Needed 1,500 times a year, this shaft links the first and middle stages of a gear motor and turns at 760 rpm in oil. From its front end, a roller bearing of 15 mm bore sits at 0 to 11 mm and a second at 46.5 to 57.5 mm; a left-hand helical wheel with a 16 mm bore and a 5 x 5 x 10 key sits at 33.5 to 46.5 mm and brings in 29 N m, or 68 N m in an emergency stop. The shaft drives a 61-tooth wheel at 12 to 32 mm, 49.29 mm away, with a normal module of 1.25, an 18 degree right-hand helix and a shift of -0.5; flank grinding is not available, and the thrusts of the two meshes should oppose.

The centre distance leaves 14 teeth for the pinion. Their root is 16.5 mm across, so a loose pinion on a 15 mm shaft would have under 1 mm of wall. The teeth are cut on the shaft instead, left-handed like the incoming wheel, so that the two thrusts oppose.

The shaft is turned and hobbed from 16MnCr5, case-hardened, and ground on its seats only. The teeth are 22.5 mm long and overlap the 20 mm wheel at both ends.

The wheel seat is 16.035 mm, a press fit that by estimate holds 100 N m; the key is the reserve. This seat stops 0.5 mm short of the wheel's rear face, so the rear bearing ring rests on the wheel and leaves no gap. The bearing seats are 15.01 mm. Undercuts 2 mm wide let the grinding wheel run out at the shoulders.

The model, in build123d:

```python
"""Second pinion shaft. The middle stage's pinion, cut on its shaft."""

import math
from typing import NamedTuple
from build123d import *

def polar(radius, angle):
    return radius * math.cos(math.radians(angle)), radius * math.sin(math.radians(angle))


class Gear(NamedTuple):
    module: float
    teeth: int
    helix: float  # positive is right-handed
    shift: float
    width: float

    @property
    def pitch_d(self):
        return self.module * self.teeth / math.cos(math.radians(self.helix))

    @property
    def tip_d(self):
        return self.pitch_d + 2 * self.module * (1 + self.shift)

    @property
    def root_d(self):
        return self.tip_d - 4.5 * self.module

    @property
    def chamfer(self):
        """On both ends of the teeth, which slide into mesh."""
        return min(1, self.module)

    @property
    def twist(self):
        """Degrees by which a tooth winds on in one millimetre."""
        return math.degrees(2 * math.tan(math.radians(self.helix)) / self.pitch_d)


class Roller(NamedTuple):
    """A cylindrical roller bearing, whose inner ring comes out toward +z."""
    bore: float
    outside: float
    width: float
    race: float  # of the inner ring
    rib: float  # at the top of the inner ring

    @property
    def seat(self):
        return self.outside - SEAT


class Key(NamedTuple):
    width: float
    height: float
    length: float
    shaft_depth: float
    hub_depth: float


LEAD_IN = 0.5
PRESS = {8.5: 0.02, 16: 0.035, 24: 0.045, 32: 0.04, 38: 0.06}  # ground shaft over its hub, by diameter
JOURNAL = 0.01  # k6 under a bearing's inner ring
SEAT = 0.02  # N7 round a bearing's outer ring, P9 beside a key
RELIEF_WIDTH, RELIEF_DEPTH = 2, 0.3  # undercut at each ground shoulder
PRESSURE_ANGLE, BACKLASH, ROOT_R = 20, 0.06, 0.25  # backlash and root radius in modules, on each gear
PINION_2 = Gear(1.25, 14, -18, 0.5, 22.5)
PINION_2_X = 104
WHEEL_1_X = PINION_2_X + PINION_2.width
SECOND_BEARING = Roller(15, 35, 11, 19.3, 21.9)
WHEEL_1_BORE = 16
WHEEL_1_LENGTH = 13
WHEEL_1_KEY = Key(5, 5, 10, 3, 2.3)
SECOND_X = PINION_2_X - SECOND_BEARING.width
SECOND_REAR_BEARING_X = WHEEL_1_X + WHEEL_1_LENGTH
COVE_R = 0.8
COVE_WIDTH = 2.5


def half_section(points):
    """The face to revolve about z, from (diameter, z) corners."""
    with BuildSketch(Plane.XZ, mode=Mode.PRIVATE) as section:
        with BuildLine():
            Polyline([(d / 2, z) for d, z in points], close=True)
        make_face()
    return section.sketch


def stepped(steps, lead=LEAD_IN):
    """(diameter, z) corners along steps of (diameter, z at its end), from z = 0, each outside corner broken by lead."""
    points, sizes, start = [], [0, *(d for d, _ in steps), 0], 0
    for before, (d, end), after in zip(sizes, steps, sizes[2:]):
        rise, fall = min(lead, (d - before) / 2), min(lead, (d - after) / 2)
        points += [(d - 2 * rise, start), (d, start + rise)] if rise > 0 else [(d, start)]
        points += [(d, end - fall), (d - 2 * fall, end)] if fall > 0 else [(d, end)]
        start = end
    return [p for p, last in zip(points, [None, *points]) if p != last]


class Turned(BasePartObject):
    """A body of revolution under an outline of (diameter, z) corners."""

    def __init__(self, points, mode=Mode.ADD):
        section = half_section([(0, points[0][1]), *points, *([(0, points[-1][1])] if points[-1][0] else [])])
        super().__init__(Solid.revolve(section.face(), 360, Axis.Z), mode=mode)


def centre_depth(mouth):
    return mouth / 2 / math.tan(math.radians(30))


class Groove(BasePartObject):
    """A square groove between two diameters, from z on."""

    def __init__(self, d0, d1, z, width):
        section = half_section([(d0, z), (d1, z), (d1, z + width), (d0, z + width)])
        super().__init__(Solid.revolve(section.face(), 360, Axis.Z), mode=Mode.SUBTRACT)


def keyseat(key, shaft_d, middle):
    """The floor of a shaft's keyseat, which opens toward +x."""
    with BuildSketch(Plane.YZ.offset(shaft_d / 2 - key.shaft_depth), mode=Mode.PRIVATE) as floor:
        with Locations((0, middle)):
            SlotOverall(key.length, key.width - SEAT, rotation=90)
    return floor.sketch


def tooth_outline(gear):
    """The transverse section, with a tooth on +x."""
    helix, normal = math.radians(gear.helix), math.radians(PRESSURE_ANGLE)
    pressure = math.atan(math.tan(normal) / math.cos(helix))
    base, root, tip = gear.pitch_d / 2 * math.cos(pressure), gear.root_d / 2, gear.tip_d / 2
    at_pitch = (math.pi / 2 + 2 * gear.shift * math.tan(normal) - BACKLASH) / gear.teeth

    def half_angle(r):
        roll = math.acos(min(1, base / r))
        return math.degrees(at_pitch + math.tan(pressure) - pressure - math.tan(roll) + roll)

    foot = root + ROOT_R * gear.module
    flank = [(r, half_angle(r)) for r in (foot + (tip - foot) * k / 7 for k in range(8))]
    flank[:0] = [(root + rise * (foot - root), half_angle(foot) + math.degrees(spread * (foot - root) / root)) for rise, spread in ((0, 0.9), (0.3, 0.3))]
    step, edges = 360 / gear.teeth, []
    for k in range(gear.teeth):
        rising = [polar(r, k * step - angle) for r, angle in flank]
        falling = [polar(r, k * step + angle) for r, angle in reversed(flank)]
        edges += [Edge.make_spline([Vector(p) for p in rising]),
                  Edge.make_three_point_arc(rising[-1], polar(tip, k * step), falling[0]),
                  Edge.make_spline([Vector(p) for p in falling]),
                  Edge.make_three_point_arc(falling[-1], polar(root, (k + 0.5) * step), polar(root, (k + 1) * step - flank[0][1]))]
    return Face(Wire(edges))


class Teeth(BasePartObject):
    """A helical gear from z on, chamfered at both ends; its middle section has a tooth on +x."""

    def __init__(self, gear, z=0):
        twist = gear.twist * gear.width
        start = Pos(Z=z) * Rot(Z=-twist / 2) * tooth_outline(gear)
        with BuildPart(mode=Mode.PRIVATE) as teeth:
            add(Solid.extrude_linear_with_rotation(start, (0, 0, z), (0, 0, gear.width), twist))
            for end, way in ((z, 1), (z + gear.width, -1)):
                inner, outer, out = gear.tip_d - 2 * gear.chamfer - 1, gear.tip_d + 1, end - way / 2
                revolve(half_section([(inner, out), (outer, out), (outer, end + way * (gear.chamfer + 0.5))]), Axis.Z, mode=Mode.SUBTRACT)
        super().__init__(teeth.part)


class Shaft(NamedTuple):
    """Steps of (diameter, station at its end) and grooves of (diameter, station, width), behind the front end at station x."""
    x: float
    stations: list
    slots: list = []
    ground: list = []  # the steps that are ground
    centres: tuple = (4, 4)  # the mouths of the 60 degree centres at its ends
    undercut: bool = True  # square, beside its ground shoulders
    coved: bool = False  # round undercuts in their place

    @property
    def steps(self):
        return [(d, x - self.x) for d, x in self.stations]

    @property
    def length(self):
        return self.steps[-1][1]

    def span(self, k):
        return self.steps[k - 1][1] if k else 0, self.steps[k][1]

    @property
    def grooves(self):
        """(outside, floor, z, width) of the ring grooves, and of the undercuts beside ground shoulders."""
        steps, found = self.steps, []
        for floor, x, width in self.slots:
            found.append((next(d for d, end in steps if end > x - self.x), floor, x - self.x, width))
        for k in self.ground if self.undercut else []:
            d, (start, end) = steps[k][0], self.span(k)
            floor = round(d - 2 * RELIEF_DEPTH, 1)
            if k and steps[k - 1][0] > d + 1:
                found.append((d, floor, start, RELIEF_WIDTH))
            if k + 1 < len(steps) and steps[k + 1][0] > d + 1:
                found.append((d, floor, end - RELIEF_WIDTH, RELIEF_WIDTH))
        return found

    @property
    def coves(self):
        """(floor, z of the shoulder, way from it along the seat) of the round undercuts; each ends under its shoulder's chamfer."""
        sizes = [0, *(d for d, _ in self.steps), 0]
        return [(min(round(sizes[k + 1] - 2 * RELIEF_DEPTH, 1), shoulder - 2 * (LEAD_IN + COVE_R)), z, way)
                for k in self.ground if self.coved
                for shoulder, z, way in zip((sizes[k], sizes[k + 2]), self.span(k), (1, -1)) if shoulder > sizes[k + 1] + 1]


def turn_shaft(shaft, toothed=None):
    """The turned body; the step that is toothed stands 1 mm under its root diameter, for the teeth to go on."""
    with BuildPart(mode=Mode.PRIVATE) as body:
        Turned(stepped([(toothed.root_d - 1 if toothed and d == toothed.tip_d else d, end) for d, end in shaft.steps] if toothed else shaft.steps))
        for outside, floor, z, width in shaft.grooves:
            Groove(floor, outside + 0.2, z, width)
        for floor, z, way in shaft.coves:
            Turned([(floor + 2 * COVE_R, z), (floor + 2 * COVE_R, z + way * COVE_R)])
            with BuildSketch(Plane.XZ):
                with Locations((floor / 2 + COVE_R, z + way * COVE_WIDTH / 2)):
                    SlotOverall(COVE_WIDTH, 2 * COVE_R, rotation=90)
            revolve(axis=Axis.Z, mode=Mode.SUBTRACT)
        for mouth, end, way in zip(shaft.centres, (0, shaft.length), (1, -1)):
            Turned([(mouth, end), (0, end + way * centre_depth(mouth))], Mode.SUBTRACT)
    return body.part


SECOND_SHAFT = Shaft(SECOND_X, [
    (SECOND_BEARING.bore + JOURNAL, PINION_2_X),
    (PINION_2.tip_d, WHEEL_1_X),
    (WHEEL_1_BORE + PRESS[WHEEL_1_BORE], SECOND_REAR_BEARING_X - LEAD_IN),
    (SECOND_BEARING.bore + JOURNAL, SECOND_REAR_BEARING_X + SECOND_BEARING.width),
], [], [0, 2, 3])
SECOND_KEYS = [(WHEEL_1_KEY, WHEEL_1_BORE, WHEEL_1_X + WHEEL_1_LENGTH / 2 - SECOND_SHAFT.x)]

with BuildPart() as shaft:
    add(turn_shaft(SECOND_SHAFT, PINION_2))
    for key, d, middle in SECOND_KEYS:
        extrude(keyseat(key, d, middle), key.height, mode=Mode.SUBTRACT)
    Teeth(PINION_2, PINION_2_X - SECOND_SHAFT.x)

result = shaft.part
```
